The last link of an exoskeleton's knee linkage carries the shank. Positions are from the shank's tilt axis, which runs fore and aft 12 mm outboard of this part's outer face, and from the middle of the shank hinge.

- Two pivots: 12 mm forward and 23 mm up; 32.1 mm back and 50.6 mm up. Each takes a flanged bush of 10 mm bore, 12 mm outside, with 6 mm of seat. Its 18 mm flange lies on the outer face, and an 18 mm thrust washer runs on the inner face.
- Two hinge blocks on the outer face, centred 24 mm fore and aft, each 11 mm wide and 26 mm high, with M4 threads 7 mm above and below the axis.
- Between them tilts a shank block 35.6 mm wide. It lands on this part 8.4 mm above and 8.5 mm below the axis to end its travel.

Each pivot sees up to 390 N. The calf is close on the inner side. Make two a year.

The hinge blocks and the bushes' flanges sit on the outer face and the thrust washers run on the inner one, each face in a single plane, so a flat plate will do. It is 6 mm 6061-T6, which matches the bushes' seats. The outline is laser cut, and both 12 mm seats are reamed in one set-up, because their 52 mm spacing and parallel axes decide whether the linkage runs freely. At 390 N a bush sees 390/(10 × 6) = 6.5 MPa.

Round each bush the plate has a 12 mm radius, which leaves 6 mm of metal. Tangent lines run from these eyes down to two legs, one behind each hinge block. The legs reach 30 mm fore and aft and 13 mm below the axis, level with the blocks' lower edges. Between them is a notch 24 mm wide. The shank block is 35.6 mm wide, so it still lands on both legs at its lower stop.

The four M4 screws are countersunk from the inner side, flush towards the calf.

CAD program (CadQuery, mm):

```python
"""Knee link 4.

x points toward the wearer's middle, y backward and z up. The shank's tilt axis lies at x = 14, z = 0, and the middle of the shank hinge at y = 0.
"""

import math
import cadquery as cq

PLATE = 6
LEAD = 0.4  # half the lead-in of the bush seats
CLEAR = {3: 3.4, 4: 4.5, 5: 5.5, 6: 6.6, 8: 9}
SUNK_HEAD = 2.24  # ISO 10642 head, in thread diameters
BUSH_OD = 12
HOLLOW_END = 7
LINK4_L = 52
LINK4_SLOPE = 32
CRANK_T = 10
EYE_R = 12
LINK3_X = HOLLOW_END + CRANK_T + 1
LINK4_X = LINK3_X + PLATE + 2
LINK4_FRONT = (-12, 23)  # the crank's pivot, from the shank hinge
CHEEK_H = 26
CHEEK_Y = 24
CHEEK_PITCH = 14


def sin(degrees):
    return math.sin(math.radians(degrees))


def cos(degrees):
    return math.cos(math.radians(degrees))


def asin(ratio):
    return math.degrees(math.asin(ratio))


def heading(u, v):
    return math.degrees(math.atan2(v, u))


def polar(r, angle, centre=(0, 0)):
    return centre[0] + r * cos(angle), centre[1] + r * sin(angle)


def side(x):
    return cq.Workplane("YZ", origin=(x, 0, 0))


def near(body, *points):
    """The plate's upright edges at the given corners of its outline."""
    x = LINK4_X + PLATE / 2
    return [body.edges(cq.selectors.NearestToPointSelector((x, *p))).val() for p in points]


def tangent(point, centre, r, hand):
    """Where a line from the point touches the circle."""
    u, v = point[0] - centre[0], point[1] - centre[1]
    return polar(r, heading(u, v) + hand * (90 - asin(r / math.hypot(u, v))), centre)


LINK4_REAR = polar(LINK4_L, LINK4_SLOPE, LINK4_FRONT)
CHEEK_SCREWS = [(s * CHEEK_Y, t * CHEEK_PITCH / 2) for s in (-1, 1) for t in (-1, 1)]

outer, gap, low, crotch = CHEEK_Y + 6, 12, -CHEEK_H / 2, 3
shoulder, back = (-outer, CHEEK_H / 2), (outer, CHEEK_H / 2 + 2)
a, b = tangent(shoulder, LINK4_FRONT, EYE_R, -1), tangent(back, LINK4_REAR, EYE_R, 1)
c, d = (polar(EYE_R, 90 + LINK4_SLOPE, p) for p in (LINK4_FRONT, LINK4_REAR))

link = (
    side(LINK4_X)
    .polyline([a, shoulder, (-outer, low), (-gap, low), (-gap, crotch), (gap, crotch), (gap, low), (outer, low), back, b])
    .threePointArc(polar(EYE_R, 45, LINK4_REAR), d)
    .lineTo(*c)
    .threePointArc(polar(EYE_R, 135, LINK4_FRONT), a)
    .close()
    .extrude(PLATE)
)
link = link.newObject(near(link, (-gap, crotch), (gap, crotch), shoulder, back)).fillet(6)
link = link.edges("|X and <Z").fillet(2)

# bush seats, with their lead-in on the outer face
link = (
    link.copyWorkplane(cq.Workplane("ZY", origin=(LINK4_X, 0, 0)))
    .pushPoints([(z, y) for y, z in (LINK4_FRONT, LINK4_REAR)])
    .cskHole(BUSH_OD, BUSH_OD + 4 * LEAD, 90)
)

# countersunk cheek screws
link = (
    link.copyWorkplane(side(LINK4_X + PLATE))
    .pushPoints(CHEEK_SCREWS)
    .cskHole(CLEAR[4], SUNK_HEAD * 4, 90)
)

result = link
```
